Rear shell of a small tilting camera head, 4 g in all. Origin on the tilt axis at the head's middle; x left, y aft, z up; mm.

It meets the front shell at y = 0. The front shell's pilot holes for two 1.4 x 5 screws are at (x, z) = (-4.2, ±3.6). The camera module, 8 x 8 and centred on x = 4.2, has its back at y = -3 and must be pressed forward. Its 1 mm lead leaves from the middle of that back and goes out through the left pivot.

Pivots: on the left a fixed 5 mm spigot reaches in to x = 8.8. On the right a gear's 3.4 mm square, with its corners toward ±y and ±z, reaches in to x = -8.8; the two shells must grip it without play, against 0.034 N m.

The yoke's faces are at x = ±11.55. A servo's flat face stands at y = 8.45 while the head turns from 10° up to 90° down. 100,000 a year.

Since the shell turns in front of a flat servo, its back is round about the tilt axis: 7.6 mm radius, widening to 8.3 mm in a disc at each end. The discs end at x = ±11.3, 0.25 mm from the yoke. ABS, injection moulded, is ample for 4 g. The main wall is 1.2 mm.

Both pivots are split at y = 0, so each shell is moulded with half of each and needs no slide. The left bore is 5.15 mm and runs freely on the spigot. The right half hole is a V that fits the square's corner. It is 0.06 mm undersize across the flats, so the screws close the shells on the gear and take out the play.

Two posts, 1.6 mm thick, reach forward across the joint to y = -2.5, to press the module home at z = ±2.9. The lead passes between them. Each pushes through a soft foam pad, 2 x 2 mm and 1 mm thick, which is stuck to the module's back and squeezed to 0.5 mm. Posts that ended just where the module's back stands would have 0 mm of squeeze, and a module 0.1 mm short would be loose; the pads still press such a module, with 0.4 mm of squeeze. The screw heads are sunk and bear on 1.2 mm of plastic.

The part in FreeCAD (millimetres):

```python
"""Camera back."""

import math
import FreeCAD as App
import Part
from FreeCAD import Vector

RIB_DRAFT = 0.6  # ribs, bosses and bores
CLEAR = 1.6
RECESS = 3.1
SEAT = 1.2  # plastic under a screw's head
HEAD_HALF, DISC_X, BARREL_R, HEAD_BACK_R = 11.3, 9.9, 8.3, 7.6
HEAD_ROOM = (18.2, 12.8, 2)
LENS_X = 4.2
MODULE_Y = -3
PAD_GAP = 0.5  # between module and posts; a foam pad 1 mm thick is squeezed into it
HEAD_SCREWS = [(-4.2, 3.6), (-4.2, -3.6)]
JOURNAL_D = 5
JOURNAL_PLAY = 0.15
SQUARE = 3.4
HUB_GRIP = 0.06  # interference: the head's screws draw its shells shut on the gear's square


def tan(degrees):
    return math.tan(math.radians(degrees))


def post(at, y0, y1, d, slope=RIB_DRAFT):
    """A round boss or hole of diameter d at y0, narrowing toward y1; at is (x, z)."""
    base, way, length = Vector(at[0], y0, at[1]), Vector(0, y1 - y0, 0), abs(y1 - y0)
    if slope:
        return Part.makeCone(d / 2, d / 2 - length * tan(slope), length, base, way)
    return Part.makeCylinder(d / 2, length, base, way)


def recess(at, y):
    """Room for a screw whose head bears at y and whose shank points forward, to -y."""
    return [post(at, y, y + 12, RECESS, -RIB_DRAFT), post(at, y + 0.5, y - SEAT - 0.5, CLEAR, 0)]


def about_x(profile):
    """A profile (r, x) revolved about the tilt axis."""
    points = [Vector(x, 0, -r) for r, x in profile]
    face = Part.Face(Part.makePolygon(points + points[:1]))
    return face.revolve(Vector(0, 0, 0), Vector(1, 0, 0), 360)


def head_barrel():
    half = [(HEAD_BACK_R, DISC_X - 0.1), (BARREL_R, DISC_X), (BARREL_R, HEAD_HALF - 0.25), (0, HEAD_HALF)]
    return about_x([*half, *[(r, -x) for r, x in reversed(half)]])


def head_journals():
    """The square for the gear's shaft and the bore for the yoke's spigot."""
    r, x0, x1 = (SQUARE - HUB_GRIP) / math.sqrt(2), -HEAD_HALF - 1, -HEAD_ROOM[0] / 2 + 1
    corners = [Vector(x0, r, 0), Vector(x0, 0, r), Vector(x0, -r, 0), Vector(x0, 0, -r)]
    square = Part.Face(Part.makePolygon(corners + corners[:1])).extrude(Vector(x1 - x0, 0, 0))
    start = HEAD_ROOM[0] / 2 - 1
    bore = Part.makeCylinder((JOURNAL_D + JOURNAL_PLAY) / 2, HEAD_HALF + 1 - start, Vector(start, 0, 0), Vector(1, 0, 0))
    return [square, bore]


w, h, _ = HEAD_ROOM
room = about_x([(0, w / 2), (h / 2, w / 2 - 0.2), (h / 2, 0.2 - w / 2), (0, -w / 2)])
solid = Part.makeCylinder(HEAD_BACK_R - 0.6, 19, Vector(-9.5, 0, 0), Vector(1, 0, 0))

shell = head_barrel().common(Part.makeBox(30, 10, 30, Vector(-15, 0, -15)))
for tool in [room, *head_journals()]:
    shell = shell.cut(tool)

posts = [post(at, 0, 8, RECESS + 1.9, -RIB_DRAFT).common(solid) for at in HEAD_SCREWS]
for z in (2.9, -2.9):  # two posts press the module against the face, each through a foam pad
    posts.append(post((LENS_X, z), MODULE_Y + PAD_GAP, 8, 1.6, -RIB_DRAFT).common(solid))
shell = shell.multiFuse(posts).removeSplitter()

for at in HEAD_SCREWS:
    for hole in recess(at, SEAT):
        shell = shell.cut(hole)

result = shell.removeSplitter()
Part.show(result)
```
